A jack's lifting screw stands in gritty workshop air and has to be covered over its whole travel. The cover runs between two flexible end pieces, one fixed and one moving with the screw. Each end piece has a flat seat from 110 to 118 mm diameter, and a rim round it that is 118 mm inside and 3 mm high, with a lip turned in to 114 mm; the cover is bonded in there. From seat to seat the distance changes between 38 mm and 348 mm, at up to 120 mm/s. Inside, a 68 mm collar moves along the same axis and must not rub. Air enters and leaves through one end piece, so there is no pressure to bear. The temperature is 0 to 40 °C, with grease inside. Make 300 a year.

The cover has to stretch ninefold, from 38 to 348 mm, which only deep folds can do without straining the rubber. Chloroprene stands grease and weather, and it can be pressed between two mould halves round a mandrel, then blown off it.

I use eleven crests at 18 mm pitch, moulded at 183 mm, between the two extremes. The skin is 1 mm thick. Crests are 118 mm across, to fit the end rims, and valleys 86 mm. Each fold then has about 41 mm of skin to open to 34.5 mm, so it never pulls straight. Shut, a fold takes 3.5 mm, more than its two skins.

As moulded, 84 mm is free inside the valleys, 8 mm clear of the collar all round. Shut, the skin stands almost square to the axis, and the folds are up to 3.6 mm deeper. If the valleys take all of that, 4.4 mm is still clear. The valleys have a wide radius, 6.5 mm, and the crests 1.5 mm, so that the end crests are 3 mm high and fill the rims. Each end turns in to 112 mm as a lip for the bond.

The part in CadQuery (millimetres):

```python
"""Bellows, as moulded. z = 0 lies 23.5 mm before the fixed end piece's seat, and Z points to the moving one."""

import math
import cadquery as cq

SKIN, CREST_D, CREST_R, VALLEY_R = 1, 118, 1.5, 6.5
VALLEY_D = 86
FOLDS, FOLD_PITCH, FIRST_CREST = 10, 18, 25
CRESTS = [FIRST_CREST + k * FOLD_PITCH for k in range(FOLDS + 1)]
BELLOWS_ENDS = (CRESTS[0] - CREST_R, CRESTS[-1] + CREST_R)
MOUTH_D = 112  # each end turns in as a lip, which is bonded to its end piece


def bellows_body(outer):
    """All that lies inside the bellows' outer face, or inside its inner face."""
    crest_d, crest_r, valley_r = (CREST_D, CREST_R, VALLEY_R) if outer else (CREST_D - 2 * SKIN, CREST_R - SKIN, VALLEY_R + SKIN)
    crest, valley = crest_d / 2 - crest_r, VALLEY_D / 2 + VALLEY_R  # where the middles of the arcs lie
    flank = math.atan2(FOLD_PITCH / 2, valley - crest) - math.acos((crest_r + valley_r) / math.hypot(FOLD_PITCH / 2, valley - crest))
    on_crest = lambda z, way: (crest + crest_r * math.cos(flank), z + way * crest_r * math.sin(flank))
    on_valley = lambda z, way: (valley - valley_r * math.cos(flank), z + way * valley_r * math.sin(flank))

    def lip_points(crest_end, end):
        r, lip = crest_end
        return [(r - 0.3, end)] if outer else [(MOUTH_D / 2, end), (MOUTH_D / 2, lip)]

    first, last = on_crest(CRESTS[0], -1), on_crest(CRESTS[-1], 1)
    profile = (
        cq.Workplane("XZ")
        .polyline([(0, BELLOWS_ENDS[0]), *lip_points(first, BELLOWS_ENDS[0]), first])
        .threePointArc((crest_d / 2, CRESTS[0]), on_crest(CRESTS[0], 1))
    )
    for low, high in zip(CRESTS, CRESTS[1:]):
        middle = (low + high) / 2
        profile = (
            profile.lineTo(*on_valley(middle, -1))
            .threePointArc((valley - valley_r, middle), on_valley(middle, 1))
            .lineTo(*on_crest(high, -1))
            .threePointArc((crest_d / 2, high), on_crest(high, 1))
        )
    for point in reversed(lip_points(last, BELLOWS_ENDS[1])):
        profile = profile.lineTo(*point)
    return profile.lineTo(0, BELLOWS_ENDS[1]).close().revolve(360, (0, 0), (0, 1))


result = bellows_body(True).cut(bellows_body(False))
```
